This piece closes the rear of a fan-cooled motor and carries the lightly loaded bearing. Take the frame's rear face as zero, positive away from the motor.

- Frame: bore 118, three M6 threads on a 67.5 mm radius, 120 degrees apart.
- Bearing: 52 outside, from -2 to 13. It must slide endways. A wave washer behind it works at a height of 2.4 and pushes with 140 to 215 N.
- Shaft seal: 40 outside, 7 long, outer face at 24.
- Winding: reaches -9, out to a radius of 55.3.
- Cowl: inside diameter 153, starting at 0. Its three M4 screws point inward at station 13, each 6 degrees past a frame bolt.
- Fan: starts at 34.

Cooling air leaves forward between shield and cowl, but no 12 mm finger may enter there. The sideways load is 170 N. It gets hosed down. Yearly need: 30,000.

The load is only 170 N and the bearing has to slide, so die-cast aluminium A380 will do, even though its seat opens slightly when hot. The casting is turned in two set-ups, drilled and tapped in a jig, and painted.

The seat's floor lies at 15.4, which is the bearing's end plus the washer's 2.4 mm. The hub has 4 mm of wall round the bearing. Six ribs inside tie it to the outer wall, so the end wall can stay at 3.5 mm.

A register of 117.98 mm, 5 long, centres the shield in the frame. The rim stops at a radius of 65.5. That leaves 11 mm to the cowl, which passes air but not the test finger.

Three ears reach out to 152.8 mm across and carry the cowl. Each ear takes both a frame bolt and a cowl screw, so the air is blocked in three places and not six. The 6 degrees between the two let their holes pass each other.

The part in CadQuery (millimetres):

```python
"""Rear shield."""

from math import cos, radians, sin, tan
import cadquery as cq

FRAME_AT, FRAME_L = 22, 148
REAR_AT = FRAME_AT + FRAME_L
REAR_BEARING_AT = 168
COWL_SCREW_AT = 183
BORE_D = 118
BOLT_R = 67.5
DRAFT = 1.5
REGISTER_D = BORE_D - 0.02
REGISTER_L = 5
SHIELD_R = 65.5  # leaves a gap to the cowl that passes air but no finger
SHIELD_H, SHIELD_WALL, NOSE_END, SHIELD_HUB_END, SHIELD_RIBS = 19, 3.5, 24, -3, 6
SHIELD_INSIDE = [(30, SHIELD_HUB_END), (30.8, SHIELD_H - SHIELD_WALL, 1.5), (54.5, SHIELD_H - SHIELD_WALL, 2), (55.3, -REGISTER_L)]
SHIELD_OUTSIDE = [(SHIELD_R, 0), (SHIELD_R - 0.2, 3, 1), (59, 4, 1.5), (58.4, SHIELD_H, 4), (24.5, SHIELD_H, 1.5), (24, NOSE_END)]
BEARING_D = 52
BEARING_W = 15
SEAL_D = 40
SEAL_LEAD = (0.4, 1)
WAVE_H = 2.4
WAVE_AT = REAR_BEARING_AT + BEARING_W
SEAT_FLOOR = WAVE_AT + WAVE_H - REAR_AT
COWL_D = 155
COWL_T = 1
COWL_TURN = 6  # degrees from each shield bolt to its cowl screw, so that their holes pass each other
COWL_SEAT_D = COWL_D - 2 * COWL_T - 0.2
CLEAR = {4: 4.5, 5: 5.5, 6: 6.6}


def polar(r, angle):
    return r * cos(radians(angle)), r * sin(radians(angle))


def outline(points):
    """A sketch through points (x, y) or (x, y, corner radius)."""
    corners = [p[:2] for p in points]
    sketch = cq.Sketch().polygon(corners + corners[:1])
    for x, y, radius in (p for p in points if any(p[2:])):
        sketch = sketch.vertices(cq.selectors.NearestToPointSelector((x, y, 0))).fillet(radius).reset()
    return sketch


def turned(points):
    """A solid about Z through points (r, z) or (r, z, corner radius)."""
    return cq.Workplane("XZ").placeSketch(outline(points)).revolve(360, (0, 0, 0), (0, 1, 0))


def around(body, count, start=0):
    """Copies of a body, evenly spaced about Z from a start angle."""
    copies = body.rotate((0, 0, 0), (0, 0, 1), start)
    for k in range(1, count):
        copies = copies.union(body.rotate((0, 0, 0), (0, 0, 1), start + k * 360 / count))
    return copies


def shield_ears():
    """Three ears, each for a shield bolt and a cowl screw, trimmed to the cowl seat."""
    reach = COWL_SEAT_D / 2 + 0.8
    ear = outline([(56.5, -2.5), (61, -2.5), (63, -6.5), (73.5, -6.5, 5), (73.5, 3.4), polar(reach, COWL_TURN - 3.3), polar(reach, COWL_TURN + 3.3), polar(66, COWL_TURN + 3.7), (61, 2.5), (56.5, 2.5)])
    ears = around(cq.Workplane().placeSketch(ear).extrude(SHIELD_H + 1, taper=DRAFT), 3)
    return ears.intersect(cq.Workplane().circle(COWL_SEAT_D / 2).extrude(SHIELD_H))


def shield_ribs():
    length, width, height = 26, 2.4, SHIELD_H - 5
    spread = 2 * height * tan(radians(2))
    rib = (
        cq.Workplane(origin=(42.5, 0, 4))
        .rect(length, width)
        .workplane(offset=height)
        .rect(length + spread, width + spread)
        .loft()
    )
    return around(rib, SHIELD_RIBS, 180 / SHIELD_RIBS)


def bolt_holes():
    return (
        cq.Workplane(origin=(0, 0, -REGISTER_L))
        .polarArray(BOLT_R, 0, 360, 3)
        .circle(CLEAR[6] / 2)
        .extrude(SHIELD_H + 2 * REGISTER_L)
    )


def cowl_screw_holes():
    """Blind holes, 9 deep from the cowl seat."""
    hole = cq.Workplane("YZ", origin=(COWL_SEAT_D / 2 - 9, 0, COWL_SCREW_AT - REAR_AT)).circle(2).extrude(10)
    return around(hole, 3, COWL_TURN)


seal, seat, register = SEAL_D / 2, BEARING_D / 2, REGISTER_D / 2
shell = turned([(seal, SEAT_FLOOR), (seat, SEAT_FLOOR), (seat, SHIELD_HUB_END + 0.5), (seat + 0.5, SHIELD_HUB_END), *SHIELD_INSIDE,
                (register - 0.5, -REGISTER_L), (register, 0.5 - REGISTER_L), (register, 0), *SHIELD_OUTSIDE,
                (seal + SEAL_LEAD[0], NOSE_END), (seal, NOSE_END - SEAL_LEAD[1])])

result = (
    shield_ears()
    .union(shell)
    .union(shield_ribs())
    .cut(bolt_holes())
    .cut(cowl_screw_holes())
)
```
